A robot shows its status on a small display under its 2 mm sheet-metal top. The display looks out through a 25 x 8 mm window. One part, used twice, is to close the window from above and hold the display up from below.

- The display is a glass on a board, 38 x 12 x 3 mm, with a foam pad at its back, centred on the window.
- Two M2 x 10 screws pass through the top sheet 22 mm either side of the window's centre. They run through both copies, and each nut is 1.6 mm high.
- Spacers on the screws, 5 mm across and 3 mm long, keep the pressure off the glass.
- A bend in the sheet, and two tabs of the hull's sides between which the lower copy passes as the top is put on, leave 54 x 15 mm free.
- It must keep out dust and be easy to read through.
- 3,000 a year.

Since the same part is both window and clamp, it has to be clear, flat and symmetrical. I laser-cut it from 1.5 mm acrylic sheet, which needs no tool.

The screws settle the thickness. Two panes, the 2 mm top and the 3 mm spacers make 8 mm, and the nut brings that to 9.6 mm, so a 10 mm screw just fills its nut.

The outline is 52 x 14 mm with 3 mm corners. It overlaps the window by 13.5 mm at each end and 3 mm along each side, and fits the free space. Below, it covers the display's whole 38 x 12 mm back, so the foam presses evenly.

Two 2.4 mm holes at ±22 mm pass the M2 screws, with 2.8 mm of acrylic left beyond each.

CAD program (OpenSCAD, mm):

```openscad
// Display pane. One lies over the window, and one under the display.

$fn = 96;

SIDES = [1, -1];  // left, right
CLEAR = 2.4;  // clearance hole for an M2 thread
DISPLAY_SCREW_X = 22;
PANE_T = 1.5;

module holes(diameter, places) {
    for (p = places)
        translate(p) circle(d = diameter);
}

module rounded_rectangle(width, height, radius) {
    offset(r = radius)
        square([width - 2 * radius, height - 2 * radius], center = true);
}

module pane() {
    linear_extrude(height = PANE_T)
        difference() {
            rounded_rectangle(52, 14, 3);
            holes(CLEAR, [for (s = SIDES) [s * DISPLAY_SCREW_X, 0]]);
        }
}

pane();
```
